This is the earthed vacuum vessel and cathode of a cold cathode gauge. A pin at 3.3 kV runs along its axis in an axial magnetic field. Heights count from the flange's seal face.

- Flange: DN 25 ISO-KF, ISO 2861.
- Magnet unit: slides on from the rear; 29.1 mm bore, z 19 to 51.5, with a 31 × 2 mm recess underneath. Steel plates 6.25 mm thick at both ends must feed the cell, not the wall between them.
- A 0.8 mm spring strip under the unit locks it, reaching in to radius 13.9 and bent 0.1 to 0.2 mm.
- Magnetic disc 23.9 × 5 mm, rear face at z 25, held by a DIN 472 24 × 1.2 circlip.
- Star on the pin: 7 mm across, z 46, 1 mm from the wall.
- Ceramic disc 15.1 mm, from z 57.4, on a 1.78 mm O-ring squeezed to 1.4 mm.
- Cover: stops at z 60; four M4 on 21.3 mm, entering 6.8 mm.
- M3 set screw at z 57, any angle.
- 9 bar inside.

The field must enter the cell through the wall, so the vessel is magnetic: ferritic stainless 430, turned in one piece without joints.

Between the plates a groove cuts the 29 mm tube to 25 mm. The 1.5 mm wall left round the 22 mm cell has 111 mm² and saturates at about 0.17 mWb; uncut it would have 280 mm². At 9 bar its hoop stress is 0.9 × 11 / 1.5 = 6.6 MPa.

The cell runs from z 25 to 46. A 9 mm throat follows and gives the star its 1 mm gap. The magnetic disc stops on the step from 24 to 22 mm.

The magnet unit rests on a shoulder at z 21. The strip's groove has its flank at z 18.85, which bends the strip 0.15 mm. A groove 27.8 mm across, with a 3.1 mm flat floor, takes the set screw all round.

The O-ring seat is 4 mm deep. The M4 holes are drilled 11 mm deep, blind, and stop 3 mm short of the cell.

CAD program (OpenSCAD, mm):

```openscad
// Chamber.

$fn = 96;
eps = 0.01;

EDGE = 0.3;  // broken edges of turned pieces
M4 = 4;
M4_PITCH = 0.7;
FLANGE_D = 40;
FLANGE_RIM = 3;
FLANGE_ANGLE = 15;
RECESS_D = 26.2;  // takes the KF centring ring
RECESS_H = 2.5;
NECK_D = 30;
UNIT_Z = 19;
COLLAR_H = 2;
SHOULDER_Z = UNIT_Z + COLLAR_H;
NECK_Z = FLANGE_RIM + (FLANGE_D - NECK_D) / 2 * tan(FLANGE_ANGLE);
TUBE_D = 29;
CHAMBER_H = 60;
RELIEF_W = 1.2;
INLET_D = 24;
THROAT_D = 9;
CELL_D = 22;
CELL_Z = 25;
CELL_TOP = 46;
WAIST_D = 25;  // thin, so that it saturates and lets the field into the cell
WAIST_Z = 35.5;
WAIST_W = 15;
CLIP_GROOVE_D = 27.6;  // its square flank stands proud of the magnet unit and bends the clip
CLIP_GROOVE_W = 2;
CLIP_PRESS = 0.15;
CLIP_GROOVE_Z = UNIT_Z - CLIP_PRESS;
LOCK_GROOVE_D = 27.8;  // takes the head's set screw at any turn of the head
LOCK_Z = 57;
LOCK_GROOVE_W = 3.1;
CIRCLIP_D = 25.2;
CIRCLIP_SLOT = 1.3;
CIRCLIP_LEAD = 0.6;
SEAT_D = 15.2;  // anode seat
SEAT_Z = 56;
BOLTS = 4;
BOLT_CIRCLE = 21.3;
TAP_DEPTH = 9.5;
DRILL_DEPTH = 11;
POLE_H = 5;
POLE_Z = CELL_Z - POLE_H;


// Section of a groove with 45 degree flanks.
module groove(outside, floor_d, z, width) {
    flank = (outside - floor_d) / 2 + eps;
    polygon([
        [floor_d / 2, z - width / 2],
        [floor_d / 2 + flank, z - width / 2 - flank],
        [floor_d / 2 + flank, z + width / 2 + flank],
        [floor_d / 2, z + width / 2]
    ]);
}

// Section of the clip groove, with the broken edge of the collar above it.
module clip_groove() {
    over = 1;
    polygon([
        [CLIP_GROOVE_D / 2, CLIP_GROOVE_Z - CLIP_GROOVE_W],
        [NECK_D / 2 + over, CLIP_GROOVE_Z - CLIP_GROOVE_W],
        [NECK_D / 2 + over, CLIP_GROOVE_Z + EDGE + over],
        [NECK_D / 2 - EDGE, CLIP_GROOVE_Z],
        [CLIP_GROOVE_D / 2, CLIP_GROOVE_Z]
    ]);
}

module outline() {
    polygon([
        [0, 0],
        [FLANGE_D / 2 - EDGE, 0],
        [FLANGE_D / 2, EDGE],
        [FLANGE_D / 2, FLANGE_RIM],
        [NECK_D / 2, NECK_Z],
        [NECK_D / 2, SHOULDER_Z],
        [TUBE_D / 2 - EDGE, SHOULDER_Z],
        [TUBE_D / 2 - EDGE, SHOULDER_Z + RELIEF_W - EDGE],
        [TUBE_D / 2, SHOULDER_Z + RELIEF_W],
        [TUBE_D / 2, CHAMBER_H - EDGE],
        [TUBE_D / 2 - EDGE, CHAMBER_H],
        [0, CHAMBER_H]
    ]);
}

module bore() {
    polygon([
        [-eps, -eps],
        // recess
        [RECESS_D / 2 + EDGE + eps, -eps],
        [RECESS_D / 2, EDGE],
        [RECESS_D / 2, RECESS_H],
        // inlet, with the circlip's slot and lead
        [INLET_D / 2 + EDGE, RECESS_H],
        [INLET_D / 2, RECESS_H + EDGE],
        [INLET_D / 2, POLE_Z - CIRCLIP_SLOT],
        [CIRCLIP_D / 2, POLE_Z - CIRCLIP_SLOT],
        [CIRCLIP_D / 2, POLE_Z],
        [INLET_D / 2 + EDGE, POLE_Z],
        [INLET_D / 2, POLE_Z + CIRCLIP_LEAD],
        [INLET_D / 2, CELL_Z],
        // cell
        [CELL_D / 2, CELL_Z],
        [CELL_D / 2, CELL_TOP],
        // throat
        [THROAT_D / 2, CELL_TOP],
        [THROAT_D / 2, SEAT_Z],
        // anode seat
        [SEAT_D / 2, SEAT_Z],
        [SEAT_D / 2, CHAMBER_H - EDGE],
        [SEAT_D / 2 + EDGE + eps, CHAMBER_H + eps],
        [-eps, CHAMBER_H + eps]
    ]);
}

module bolt_hole() {
    translate([0, 0, -DRILL_DEPTH])
        cylinder(d = M4 - M4_PITCH, h = DRILL_DEPTH + eps);
    translate([0, 0, -TAP_DEPTH])
        cylinder(d = M4, h = TAP_DEPTH + eps);
}

module chamber() {
    difference() {
        rotate_extrude()
            difference() {
                outline();
                clip_groove();
                groove(TUBE_D, WAIST_D, WAIST_Z, WAIST_W);
                groove(TUBE_D, LOCK_GROOVE_D, LOCK_Z, LOCK_GROOVE_W);
                bore();
            }
        for (k = [0 : BOLTS - 1])
            rotate([0, 0, 45 + 360 * k / BOLTS])
                translate([BOLT_CIRCLE / 2, 0, CHAMBER_H])
                    bolt_hole();
    }
}

chamber();
```
